- Fixed outer ring of a robot reducer's output bearing. Heights run forward from its rear face.
- Housing: 110 mm h7 pilot; twelve M4 bolts pass through on a 102 mm circle, the first at 15 degrees.
- Behind: a gear flange with a 90 mm register 1 mm high, four M3 screws at 0, 90, 180 and 270 degrees on the 102 mm circle, reaching 5 mm in, and an O-ring of 92 mm bore and 1 mm cord.
- Inside: 36 crossed rollers, 6 × 5.8 mm, on an 85 mm circle at height 7; inner ring 84 mm across.
- Rollers enter at 30 degrees. A plug closes the way: 8.5 mm shank, 10 mm head seated 53.2 mm from the axis, 3 m6 × 16 dowel at radius 50.
- Front: shaft seal 84 × 94 × 5 mm. The output starts at height 19.5.
- Loads, singly: 9.72 kN axial, 6.87 kN radial, 258 N m tilting.
- 10,000 a year.

Rollers need a hard track, while the M3 threads need tough steel. I forge the ring in 100Cr6, temper it to 30 HRC, turn and drill it, and induction harden only the raceway to 60 HRC.

The raceway is a 90 degree groove with a 1 mm relief at its bottom, for the grinding wheel and for grease. About 2 mm of steel remains between that relief and the M4 holes. The groove is ground with the plug pinned in, so that rollers cross it without a step.

The filling hole has a shoulder for the plug's head and lies midway between two bolt holes. The dowel's hole goes right through, so the dowel can be driven out. It is honed to K6, because only the fit holds the dowel.

At 17.5 mm high the ring stays 2 mm clear of the output. The seal sits flush in a 94 mm seat. The O-ring's groove is 0.8 mm deep, which squeezes the cord by a fifth.

The model, in CadQuery:

```python
"""Outer ring."""

from math import cos, radians, sin, sqrt, tan
import cadquery as cq

BODY_D = 110  # size 25 housing pilot, h7
BODY_PCD, BODY_BOLTS = 102, 12
M4_CLEAR = 4.5
M3 = 3
M3_DRILL = 2.5
SCREWS = 4  # M3, midway between bolt holes
THREAD_DEPTH, TAP_DRILL_DEPTH, DRILL_POINT = 7, 8.5, 140
BURR, EDGE, LEAD_IN = 0.15, 0.3, 0.5  # chamfers
REGISTER_D = 90
REGISTER_DEPTH = 1.2
OUTER_H = 17.5
OUTER_BORE = 86
RACE_D, RACE_Z = 85, 7  # pitch circle, and its height in the outer ring
ROLLER_D = 6
ROLLER_PLAY = 0.01  # graded rollers take this up to a light preload
RACE_DEPTH = (ROLLER_D + ROLLER_PLAY) / sqrt(2)  # from the pitch circle to the point of a groove
RELIEF_W, RELIEF_DEPTH = 1, 4.3  # grinding relief and grease channel
PLUG_D, PLUG_HEAD_D, PLUG_HEAD_PLAY, PLUG_HEAD_H, PLUG_SUNK = 8.5, 10, 0.2, 1.5, 0.3
PLUG_SEAT = BODY_D / 2 - PLUG_SUNK - PLUG_HEAD_H  # from the axis to the shoulder that the head stops on
PLUG_ANGLE = 360 / BODY_BOLTS  # from a retaining screw, between two bolt holes
PIN_D = 3
PIN_PCD = 100
SEAL_D = 94
SEAL_H = 5
SEAT_FILLET = 0.5
GROOVE_W = 1.5
GROOVE_DEPTH = 0.8
REAR_RING_D = 92


def polar(r, angle):
    return r * cos(radians(angle)), r * sin(radians(angle))


def bolt_circle(workplane, pcd, count):
    """Holes for the host's bolts; the unit's own screws lie between them, on the X and Y axes."""
    return workplane.polarArray(pcd / 2, 180 / count, 360, count)


def turned(corners):
    """A solid of revolution about Z from (radius, height) corners."""
    return cq.Workplane("XZ").polyline(corners).close().revolve(360, (0, 0, 0), (0, 1, 0))


def blind_hole(d, depth, core_d, core_depth):
    """A chamfered hole going down from z = 0 that ends in the drill's point; a tapped one goes on at its core size."""
    return turned([(0, 0), (d / 2 + EDGE, 0), (d / 2, -EDGE), (d / 2, -depth),
                   (core_d / 2, -depth), (core_d / 2, -core_depth),
                   (0, -core_depth - core_d / 2 / tan(radians(DRILL_POINT / 2)))])


def raceway(side, land_d, z):
    """Corners of a 90 degree groove, from below upward; side is 1 in the outer ring and -1 in the inner."""
    pitch = RACE_D / 2
    mouth = RACE_DEPTH - abs(land_d / 2 - pitch)
    lower = [(land_d / 2, -mouth), (pitch + side * (RACE_DEPTH - RELIEF_W / 2), -RELIEF_W / 2), (pitch + side * RELIEF_DEPTH, -RELIEF_W / 2)]
    return [(r, z + h) for r, h in lower] + [(r, z - h) for r, h in reversed(lower)]


r, bore, seat, floor, register = BODY_D / 2, OUTER_BORE / 2, SEAL_D / 2, OUTER_H - SEAL_H, REGISTER_D / 2
tapped = blind_hole(M3, THREAD_DEPTH, M3_DRILL, TAP_DRILL_DEPTH).rotate((0, 0, 0), (1, 0, 0), 180).val()
plug_seat = cq.Plane(origin=(*polar(PLUG_SEAT, PLUG_ANGLE), RACE_Z), xDir=(0, 0, 1), normal=(*polar(1, PLUG_ANGLE), 0))
pin_seat = cq.Plane(origin=(*polar(PIN_PCD / 2, PLUG_ANGLE), 0), xDir=(1, 0, 0), normal=(0, 0, -1))

ring = turned([(register + BURR, 0), (register, BURR), (register, REGISTER_DEPTH), (bore + EDGE, REGISTER_DEPTH),
               (bore, REGISTER_DEPTH + EDGE), *raceway(1, OUTER_BORE, RACE_Z), (bore, floor), (seat, floor),
               (seat, OUTER_H - EDGE), (seat + EDGE, OUTER_H), (r - LEAD_IN, OUTER_H), (r, OUTER_H - LEAD_IN),
               (r, LEAD_IN), (r - LEAD_IN, 0)])
ring = (
    ring.edges("%CIRCLE")
    .filter(lambda e: abs(e.radius() - seat) < 1e-4 and abs(e.Center().z - floor) < 1e-4)
    .fillet(SEAT_FILLET)
)
ring = bolt_circle(ring.faces(">Z").workplane(origin=(0, 0, OUTER_H)), BODY_PCD, BODY_BOLTS).cskHole(
    M4_CLEAR, M4_CLEAR + 2 * EDGE, 90
)

# rear face: threads for the retaining screws and the O-ring's groove
ring = ring.cut(
    cq.Workplane("XY").polarArray(BODY_PCD / 2, 0, 360, SCREWS).eachpoint(lambda loc: tapped.moved(loc), True)
)
ring = ring.cut(
    cq.Workplane("XY").circle(REAR_RING_D / 2 + GROOVE_W).circle(REAR_RING_D / 2).extrude(GROOVE_DEPTH)
)

# filling hole for the rollers with its lead-in and shoulder, and the hole of the pin that crosses it
ring = (
    ring.copyWorkplane(cq.Workplane(plug_seat))
    .pushPoints([(0, 0)])
    .cskHole(PLUG_D, PLUG_D + 2 * EDGE, 90, depth=r - bore)
)
ring = ring.cut(cq.Workplane(plug_seat).circle((PLUG_HEAD_D + PLUG_HEAD_PLAY) / 2).extrude(PLUG_HEAD_D))
ring = (
    ring.copyWorkplane(cq.Workplane(pin_seat))
    .pushPoints([(0, 0)])
    .cskHole(PIN_D, PIN_D + 2 * EDGE, 90)
)

result = ring
```
